Power leads run along the inside of a rescue multicopter's shell and need a hanger at each of six frame posts. The post's face is 25 mm wide and has an M5 blind nut, whose 10 mm head stands 1 mm proud; take its centre as datum. The shell leaves 35 mm in front of the post. Two stacks of leads lie side by side, together 22.5 mm deep and 25 mm high, with their middle 53 mm below the datum. Several 4 mm leads lie on top of them. Single leads, up to 10 mm thick, must go in and out by hand without undoing the hanger. It carries about 0.5 kg, or 32 N in a hard landing. Build 300 a year.

I make the hanger as an open hook in printed PA12. It is tough, doesn't chafe or short the leads, and 300 small pieces a year don't justify a mould.

The channel is 25.5 mm deep and 53 mm high, so both stacks fit with the thin leads above them. A lip turns back over the top and leaves a 14 mm mouth: a 10 mm lead passes, but the bundle can't jump out together. The whole hook stands 30 mm off the post, inside the 35 mm available, and is 24 mm wide to stay within the post's face.

The floor is 5 mm thick. The back, 3 mm thick, is weaker: 32 N x 14 mm over 36 mm³ is 12 MPa, which PA12 bears easily. It has a 5.5 mm screw hole and a recess 11 mm across and 1 mm deep, so that it lies flat over the nut's head.

The part in build123d (millimetres):

```python
"""Loom hook. It hangs on its screw, back against a post at z = 0; x runs up."""

from build123d import *

UP = (Align.CENTER, Align.CENTER, Align.MIN)
CLEAR = {3: 3.4, 4: 4.5, 5: 5.5, 6: 6.6, 8: 9}  # clearance holes
RIVET_NUT_HEAD = 1
HOOK_T, HOOK_W, HOOK_ROOM, HOOK_DROP, HOOK_LIP = 3, 24, 25.5, 67, 1.5


def rounded(corners):
    """A flat outline through corners (u, v, radius)."""
    with BuildSketch() as outline:
        Polygon(*[c[:2] for c in corners], align=None)
        for u, v, radius in corners:
            if radius:
                fillet(outline.vertices().sort_by_distance((u, v, 0))[0], radius)
    return outline.sketch


out, mouth = HOOK_T + HOOK_ROOM, 14
with BuildPart() as hook:
    with BuildSketch(Plane.XZ):
        add(rounded([(8, 0, 0), (8, HOOK_T, 0), (-HOOK_DROP, HOOK_T, 4), (-HOOK_DROP, out, 4), (-mouth, out, 1), (-mouth, HOOK_T + mouth, 0), (HOOK_LIP - mouth, HOOK_T + mouth, 0),
                     (HOOK_LIP - mouth, out + HOOK_LIP, 2.5), (-HOOK_DROP - 5, out + HOOK_LIP, 6), (-HOOK_DROP - 5, 0, 2)]))
    extrude(amount=HOOK_W / 2, both=True)
    Cylinder(CLEAR[5] / 2, HOOK_T, align=UP, mode=Mode.SUBTRACT)
    Cylinder(5.5, RIVET_NUT_HEAD, align=UP, mode=Mode.SUBTRACT)

result = hook.part
```
